Six low posts stand on each training cell, four of them for a sensor, two bins and an air pusher and two to spare, which makes 240 a year. Above the table top, a corner bracket grips the post with an M6 at 18 mm, bins hang from an M6 at 71 mm and the other holders from one at 83 mm, all on 16 mm long nuts for an 8 mm slot, and teachers want to shift them and use any side. The robot's shoulder sweeps over some posts at 98 mm, a 3 mm plastic cap closes the top, and the pusher loads its post with 39 N at 87 mm.

Height is the tight dimension. The nut for the upper holder is centred at 83 mm and ends at 91, so the post needs at least that. At 92 mm, plus the 3 mm cap, it stops 3 mm under the passing shoulder.

A 40 × 40 slotted profile in 6063 has a slot on all four sides, so holders go on any face and slide up or down. The only work is one saw cut at each end. A plain tube would need holes drilled for every position.

The pusher bends the post with 39 × 0.087 = 3.4 N m, which is little for a 40 mm section. The Ø6.8 bore in the middle takes the cap's ribbed stem without a screw.

The part in FreeCAD (millimetres):

```python
"""Short post."""

import FreeCAD as App
import Part
from FreeCAD import Vector

# 40-series profile, slot 8
SLOT_MOUTH = 8.2
SLOT_LIP = 3
SLOT_WIDTH = 16
SLOT_DEPTH = 9
SLOT_WALL = 2.5
PROFILE = 40
PROFILE_BORE = 6.8
SHORT_POST = 92


def quarter_turns(shape, turns):
    return shape.rotated(Vector(0, 0, 0), Vector(0, 0, 1), 90 * turns)


height = SHORT_POST
half, inner = PROFILE / 2, SLOT_WIDTH / 2 + SLOT_WALL

post = Part.makeBox(PROFILE, PROFILE, height, Vector(-half, -half, 0))
corners = [e for e in post.Edges if abs(e.CenterOfMass.z - height / 2) < 1e-6]
post = post.makeFillet(2, corners)

# A T-slot in the top face
mouth = Part.makeBox(SLOT_MOUTH, SLOT_LIP, height, Vector(-SLOT_MOUTH / 2, half - SLOT_LIP, 0))
channel = Part.makeBox(SLOT_WIDTH, SLOT_DEPTH - SLOT_LIP, height, Vector(-SLOT_WIDTH / 2, half - SLOT_DEPTH, 0))

void_size = half - SLOT_WALL - inner
void = Part.makeBox(void_size, void_size, height, Vector(inner, inner, 0))

post = post.cut(Part.makeCylinder(PROFILE_BORE / 2, height))
for k in range(4):
    for tool in (mouth, channel, void):
        post = post.cut(quarter_turns(tool, k))

result = post.removeSplitter()
Part.show(result)
```
